- Holds a 6 kg plug-in battery down in a drone. It must catch by itself as the pack is lowered, and let go under one thumb.
- Datum: middle of the pack's foot; heights from there, distances out to the pack's side.
- It mounts on the pack's side on a flat 69.5 mm out, with M3 threads at heights 33 and 48.
- Above height 54 the pack has a recess behind that flat, 34 mm wide, 11 mm deep and open up to height 168.
- The deck has a straight edge 77 mm out. Its underside is at height 118 and it is 3 mm thick.
- Load: 60 N upward on the pack.
- Used several times an hour, in dust and spray.
- 3,000 a year.

One sprung leaf can be spring, hook and thumb tab at once, so there is nothing to assemble but two screws. PA6-GF30 is stiff enough at 3 mm. I gate it at the tip, so that the fibres run along the leaf and no weld line falls at its root.

The leaf is 32 mm wide and rises from the flat at height 54 to 166, with three grip ribs over 30 mm above the deck. The hook's top is at 116.8, leaving 1.2 mm of play, and it reaches 3.5 mm under the deck's edge. Ribs below it slope at 23 degrees and push the leaf inward as the pack goes down.

The thumb needs roughly 10 N, to be tested. At the root that is 10 N × 104 mm / 48 mm³ = 22 MPa, modest for a part flexed so often.

When the pack pulls up, the deck presses on the hook outside the leaf. That bends the leaf outward, further under the edge.

The play makes room for the hook to tip. To pass the deck's edge, the hook must move 3.5 mm inward, which tips it by some 4.5 degrees. Its outer edge, 9.5 mm out from the leaf's middle, then rises 9.5 mm × sin 4.5° = 0.75 mm, or about 0.6 mm after the leaf's own dip. A play of 0.5 mm would be 0.1 mm short of that, before any tolerance, and the hook could jam under the deck or fail to catch. The 1.2 mm leaves 0.6 mm for tolerances.

The part in CadQuery (millimetres):

```python
"""Battery latch. A leaf on the pack's side, from its root up along y. The origin lies on the pack's flat, at height 54 and 69.5 mm out; z points outward. Its hook rides down past the rear deck's edge and catches under it; a thumb frees it."""

import math
import cadquery as cq

LOW = 505
HIGH = 551
DRAFT = 1
CLEAR = {3: 3.4, 4: 4.5, 5: 5.5}  # clearance holes for M3 to M5
ROOT_HALF = 23
FRONT_RIM = LOW + ROOT_HALF
REAR_RIM = HIGH + ROOT_HALF
BAY_Y = 77
BAY_FLOOR = 453
TANK_SEAT = 531
PAD_T = TANK_SEAT - FRONT_RIM
BATTERY = (102, 150, 205)
BATTERY_Z = BAY_FLOOR + PAD_T
LATCH_W = 32
LATCH_T = 3
LATCH_ROOT = 54
LATCH_TOP = 166
LATCH_FOOT, LATCH_SCREWS = 28, [(0, -6), (0, -21)]  # from its root
LATCH_BITE = 3.5
LATCH_PLAY = 1.2  # the hook's outer edge rises some 0.6 as the leaf bends inward
LATCH_RAMP = 23


def tan(degrees):
    return math.tan(math.radians(degrees))


LATCH_Y = BATTERY[1] / 2 - 2.5 - LATCH_T  # the latch's back, on the pack's flat

half, tip, hook = LATCH_W / 2, BAY_Y + LATCH_BITE - LATCH_Y, REAR_RIM - LATCH_PLAY - BATTERY_Z - LATCH_ROOT
top = LATCH_TOP - LATCH_ROOT
root = LATCH_T - 1  # hook, ribs and grip start inside the leaf

outline = cq.Sketch().rect(LATCH_W, top + LATCH_FOOT).vertices().fillet(3)
leaf = (
    cq.Workplane("XY", origin=(0, (top - LATCH_FOOT) / 2, 0))
    .placeSketch(outline)
    .extrude(LATCH_T, taper=DRAFT)
)

catch = (
    cq.Workplane("XY", origin=(0, hook - 1.3, root))
    .rect(LATCH_W - 2, 2.6)
    .extrude(tip - root, taper=0.5)
)

ramp = (
    cq.Workplane("YZ")
    .polyline([(hook - 3 - tip / tan(LATCH_RAMP), 0), (hook, 0), (hook, tip), (hook - 3, tip)])
    .close()
    .extrude(half, both=True)
)
ribs = (
    cq.Workplane("XY", origin=(0, hook - 13, root))
    .pushPoints([(x, 0) for x in (2.6 - half, 0, half - 2.6)])
    .rect(2.4, 24)
    .extrude(tip - root, taper=0.5)
    .intersect(ramp)
)

# thumb grip
grip = (
    cq.Workplane("XY", origin=(0, top, root))
    .pushPoints([(0, -back) for back in (4, 8, 12)])
    .rect(LATCH_W - 6, 2)
    .extrude(2.5, taper=0.5)
)

screws = (
    cq.Workplane("XY")
    .pushPoints(LATCH_SCREWS)
    .circle(CLEAR[3] / 2)
    .extrude(LATCH_T, taper=-DRAFT)
)

result = leaf.union(catch).union(ribs).union(grip).cut(screws)
```
